A hand lever spreads the two legs of a bed trainer's base. This part links the lever's tube to two tie rods. Seen from the front, in mm from the pivot (y across, z up):

- Pivot: a fixed 12 mm stud at (0, 0). A second fixed stud, also 12 mm, at (0, -62) must stop the swing after 28 degrees. Seen from the front, the lever starts upright and its knob swings toward +y.
- Both studs carry 24 mm friction washers on either face.
- Tie-rod studs with fitted 12 mm shanks (11.97) and 22 mm collars at (8.2, -33) and (-8.2, 33). A rod pulls or pushes with 3 kN.
- Lever tube: 25.4 mm outside, wall 2. Its axis leans back by 5.3 degrees from a point 53 above the pivot. The tube begins 12 further along, and an M5 cross bolt sits at 22.
- Staff may push the knob, 500 above the pivot, with 200 N in any direction.
- 1,000 a year.

Flat faces for the washers and studs suggest a plate, with a tongue bent into the tube. The tube's bore is 21.4 mm. A tongue of 19.6 × 7.94 mm has a diagonal of 21.1 and just goes in, so that sets width and thickness.

A push across the plate is the hard case: 200 N × 447 mm at the bend, on a section modulus of 206 mm³, gives 434 MPa, and beside the cross bolt's hole it is about 470. S235 would yield, and so would annealed 42CrMo4, at about 420 MPa, so I use 42CrMo4 quenched and tempered to a yield point of at least 650 MPa, 1.4 times the 470. It is laser-cut from annealed plate, the hard cut edges are ground at the bend, and the tongue is set over by 5.3 degrees on a brake with an inside radius of 16 mm, twice the thickness. Then it is quenched and tempered. The round holes are drilled afterwards, and the two for the tie-rod studs are reamed to 12 H7, so that the shanks take the shear with no more than 0.05 mm of play.

The tongue reaches 66 mm past the bend, which gives it 54 mm inside the tube. The second stud runs in a curved slot, 12.3 mm wide at 62 mm radius, whose ends are the stops. Below the slot about 11 mm of plate remain.

CAD program (CadQuery, mm):

```python
"""Lever plate."""

import math
import cadquery as cq

PLATE_8 = 7.94
LEVER_BEND_Z = 188
LEVER_LEAN = 5.3
LEVER_PIVOT_Z = 135
LEVER_GUIDE = 62  # radius of the slot that stops it
LEVER_ARM = 34  # radius of the tie rods' eyes
LEVER_SWING = 28
LEVER_STUD = 12
TANG = (19.6, 66)  # width and length of the plate's end in the tube
TANG_BEND = 16  # inside radius
LEVER_BOLT = 22
EYE_SHANK = 12
SIDES = (-1, 1)


def sin(degrees):
    return math.sin(math.radians(degrees))


def cos(degrees):
    return math.cos(math.radians(degrees))


def tan(degrees):
    return math.tan(math.radians(degrees))


def turn(point, degrees, about=(0, 0)):
    u, v = point[0] - about[0], point[1] - about[1]
    return about[0] + u * cos(degrees) - v * sin(degrees), about[1] + u * sin(degrees) + v * cos(degrees)


def outline(plane, *corners):
    """A closed wire through corners (x, y); a third number rounds the corner."""
    points = [cq.Vector(*c[:2]) for c in corners]
    wire = cq.Workplane(plane)
    for k, (corner, point) in enumerate(zip(corners, points)):
        radius = corner[2] if len(corner) > 2 else 0
        back = (points[k - 1] - point).normalized()
        on = (points[(k + 1) % len(points)] - point).normalized()
        half = back.getAngle(on) / 2
        reach = radius / math.tan(half)
        start, end = point + back * reach, point + on * reach
        wire = wire.lineTo(start.x, start.y) if k else wire.moveTo(start.x, start.y)
        if radius:
            crown = point + (back + on).normalized() * (radius / math.sin(half) - radius)
            wire = wire.threePointArc((crown.x, crown.y), (end.x, end.y))
    return wire.close()


LEVER_WAY = cq.Vector(-sin(LEVER_LEAN), 0, cos(LEVER_LEAN))
LEVER_EYES = [(s * LEVER_ARM * sin(LEVER_SWING / 2), -s * LEVER_ARM * cos(LEVER_SWING / 2)) for s in SIDES]


def lever_plate_corners():
    """Seen along x, from the pivot: the sector below, and the neck up to the bend."""
    rim = LEVER_GUIDE + 17
    return [
        (-TANG[0] / 2, 47, 4),
        (-20, 42, 10),
        (-20, -rim, 14),
        (*turn((0, -rim - 3), LEVER_SWING / 2), 60),
        (*turn((18, -rim), LEVER_SWING), 14),
        (20, 0, 30),
        (TANG[0] / 2, 40, 30),
    ]


def lever_guide_slot():
    r, w = LEVER_GUIDE, LEVER_STUD / 2 + 0.15
    inner, outer = [
        [turn((0, -radius), a) for a in (0, LEVER_SWING / 2, LEVER_SWING)] for radius in (r - w, r + w)
    ]
    tips = (0.1 - w, -r), turn((w - 0.1, -r), LEVER_SWING)
    return (
        cq.Workplane("YZ")
        .moveTo(*outer[0])
        .threePointArc(outer[1], outer[2])
        .threePointArc(tips[1], inner[2])
        .threePointArc(inner[1], inner[0])
        .threePointArc(tips[0], outer[0])
        .close()
    )


t, bend = PLATE_8, LEVER_BEND_Z - LEVER_PIVOT_Z
shift = t / 2 * tan(LEVER_LEAN / 2)
tip = [turn((s * t / 2, bend + TANG[1]), LEVER_LEAN, (0, bend)) for s in SIDES]

plate = outline("YZ", *lever_plate_corners(), (TANG[0] / 2, 51), (-TANG[0] / 2, 51)).extrude(t / 2, both=True)
tang = outline(
    "XZ",
    (-t / 2, 51),
    (t / 2, 51),
    (t / 2, bend + shift, TANG_BEND + t),
    tip[1],
    tip[0],
    (-t / 2, bend - shift, TANG_BEND),
).extrude(TANG[0] / 2, both=True)

pivot = cq.Workplane("YZ").circle((LEVER_STUD + 0.1) / 2).extrude(t, both=True)
eyes = cq.Workplane("YZ").pushPoints(LEVER_EYES).circle(EYE_SHANK / 2).extrude(t, both=True)
slot = lever_guide_slot().extrude(t, both=True)

across = cq.Vector(0, 1, 0).cross(LEVER_WAY)
bolt_plane = cq.Plane(cq.Vector(0, 0, bend) + LEVER_WAY * LEVER_BOLT, cq.Vector(0, 1, 0), across)
bolt = cq.Workplane(bolt_plane).circle(5.2 / 2).extrude(t, both=True)

result = plate.union(tang).cut(pivot).cut(eyes).cut(slot).cut(bolt)
```
